This plate keeps beakers and pipette tips upright in a turning rack. Origin: rack axis, underside; angles from one outer beaker.

- Outer beakers: 20 at radius 202. While one is weighed it rises by 5 and must touch nothing, even if 2 off centre.
- Inner beakers: 20 at radius 150, turned back 5.4 degrees. All beakers are 41 at most.
- Tips: 20 at radius 110, in line with the inner beakers, 11.5 thick here.
- It rests on eight 14 mm posts with M4 threads at radius 128, at 21.6 and 57.6 degrees and every 90 on.
- Four such posts stand on it at radius 85, at 39.6 degrees and every 90 on.
- A hand reaches through the middle to a knob 48 across.

The lifts pass at radius 242. The tips hang in a ring on the four upper posts. Loads are a few newtons, but up to 150, a lift's peak, while it presses its adapter into a tip. Solvents, oil, alkali, 5 to 45 °C; 50 a year.

Loads are small or brief and the liquids varied, so I choose polypropylene sheet, 10 thick, routed on a vacuum table. If one upper post takes all 150 N, it stands 37 inside the line of the two nearest lower posts, where about 70 of width carries: 150 x 37 / (70 x 10² / 6) = 4.8 MPa. Polypropylene yields near 30, and near 20 at 45 °C, so it holds. Fifty plates with over 70 holes each are a program, not a tool.

Outer holes are 46, which leaves 2.5 round the widest part of a beaker, so one 2 off centre still weighs freely. Inner beakers are never weighed and get 42.5, for a steadier stand. That row is the tight one: its places are 46.9 apart, which leaves webs of 4.4. Tip holes are 12, a quarter of a millimetre round the barrel.

The disc is 480 across and clears the lifts by 2. Its bore of 130 leaves 41 round the knob for fingers.

The eight lower posts are screwed from above and the four upper ones from below, all with countersunk M4 screws. The plate is turned over once for that.

The model, in CadQuery:

```python
"""Upper rack plate."""

import math
import cadquery as cq

CLEAR = {3: 3.4, 4: 4.5, 5: 5.5, 6: 6.6}
LEAD_IN = 0.4
PIPETTE_BARREL = (14.5, 11.5)
RACK_D = 480
PLACES = 20
INNER_TURN = -5.4
EDGE = 1
UPPER_T = 10
OUTER_R, INNER_R, TIP_R, OUTER_HOLE, INNER_HOLE = 202, 150, 110, 46, 42.5
TIP_HOLE = PIPETTE_BARREL[1] + 0.5
RACK_BORE = 130
POST_R = 85
POST_TURN = 45
SPACER_R = 128
SPACER_TURNS = (27, 63)


def polar(r, angle, centre=(0, 0)):
    return centre[0] + r * math.cos(math.radians(angle)), centre[1] + r * math.sin(math.radians(angle))


def circle_of(r, count, start=0):
    return [polar(r, start + 360 * k / count) for k in range(count)]


RING_POSTS = circle_of(POST_R, 4, INNER_TURN + POST_TURN)
RACK_SPACERS = [p for turn in SPACER_TURNS for p in circle_of(SPACER_R, 4, INNER_TURN + turn)]

plate = (
    cq.Workplane("XY")
    .circle(RACK_D / 2)
    .circle(RACK_BORE / 2)
    .extrude(UPPER_T)
    .faces(">Z")
    .edges(cq.selectors.RadiusNthSelector(-1))
    .chamfer(EDGE)
)

plate = (
    plate.faces(">Z")
    .workplane(origin=(0, 0, UPPER_T))
    .pushPoints(circle_of(OUTER_R, PLACES))
    .cskHole(OUTER_HOLE, OUTER_HOLE + 2 * LEAD_IN, 90)
    .pushPoints(circle_of(INNER_R, PLACES, INNER_TURN))
    .cskHole(INNER_HOLE, INNER_HOLE + 2 * LEAD_IN, 90)
    .pushPoints(circle_of(TIP_R, PLACES, INNER_TURN))
    .hole(TIP_HOLE)
    .pushPoints(RACK_SPACERS)
    .cskHole(CLEAR[4], 2.24 * 4, 90)
)

# The underside's workplane has its y axis reversed
plate = (
    plate.faces("<Z")
    .workplane(origin=(0, 0, 0))
    .pushPoints([(x, -y) for x, y in RING_POSTS])
    .cskHole(CLEAR[4], 2.24 * 4, 90)
)

result = plate
```
